Each end of an ironing board's leg axle runs along a steel channel, and this part is the runner between them. Inside, the channel is 32.5 mm high and 11.2 mm deep, painted, with inside corners of 0.76 mm radius and its open side toward the middle of the board. The axle is 7.94 mm thick, lies 24.7 mm below the channel's upper inside face and ends 2.8 mm short of its web. It turns in the runner as the legs open. The travel is 319 mm, ending against a steel tab that reaches 6.7 mm out from the web at half height. In use each runner passes up to 90 N upward into the channel's thin flange. It must keep the axle from shifting sideways, run without grease and not tip or jam. Two go in every board, 400,000 a year.

To run dry on paint and let steel turn in it, the runner is moulded in PA6. It is 28 mm long and 31.6 mm high, so it has about 0.5 mm above and below and is long enough not to tip.

The channel's flange is stiffest beside its web. I therefore taper the block 2 degrees toward the open side, which puts the load next to the web and also frees it from the mould. The closed face is meant to run against the web, and the axle's blind socket has a 2 mm floor, so the two runners hold the axle endways. With sharp edges, though, a runner pressed up toward the flange rides on the channel's bend and stands up to 0.76 mm off the web. The closed face's edge is therefore rounded to 1 mm all the way round, which clears the bend and sets the load down about 1 mm from the web.

The socket is 8.4 mm in bore and takes 7.6 mm of the axle. Pressure there is 90 / (7.94 × 7.6), about 1.5 MPa. The rest is cored to walls of 2 mm or a little less, save about 3 mm under the socket, with a 1.5 mm rib through the socket, which keeps the moulding fairly even and cheap.

The part in CadQuery (millimetres):

```python
"""Slide. The socket's axis is z, and y points up; the closed face, at z = 0, faces the channel's web. The taper keeps the load next to the web.
axle_z is measured from the channel's outer top face, 0.76 mm above its upper inside face; rail_h is the channel's outside height."""

import cadquery as cq

axle_z = -25.5
draft = 0.6
rail_h = 34
slide_l, slide_h, slide_w, slide_wall, slide_bore, slide_taper = 28, 31.6, 10, 2, 8.4, 2
slide_r = 1  # the closed face's edge clears the channel's inside bend, 0.76 in radius
slide_z = -rail_h / 2 - axle_z

block = (
    cq.Workplane("XY", origin=(0, slide_z, 0))
    .placeSketch(cq.Sketch().rect(slide_l, slide_h).vertices().fillet(3))
    .extrude(-slide_w, taper=slide_taper)
    .faces(">Z")
    .edges()
    .fillet(slide_r)
)

pockets = (
    cq.Sketch()
    .push([(0, slide_z)])
    .rect(slide_l - 2 * slide_wall, slide_h - 2 * slide_wall)
    .reset()
    .circle(slide_bore / 2 + slide_wall, mode="s")
    .rect(0.75 * slide_wall, 2 * slide_h, mode="s")
    .clean()
    .vertices()
    .fillet(slide_wall / 2)
    .reset()
    .circle(slide_bore / 2)
)

result = (
    block.cut(
        cq.Workplane("XY", origin=(0, 0, -slide_w))
        .placeSketch(pockets)
        .extrude(slide_w - slide_wall, taper=draft)
    )
    .faces("|Z")
    .faces(">Z[-2]")
    .edges()
    .fillet(slide_wall / 4)
)
```
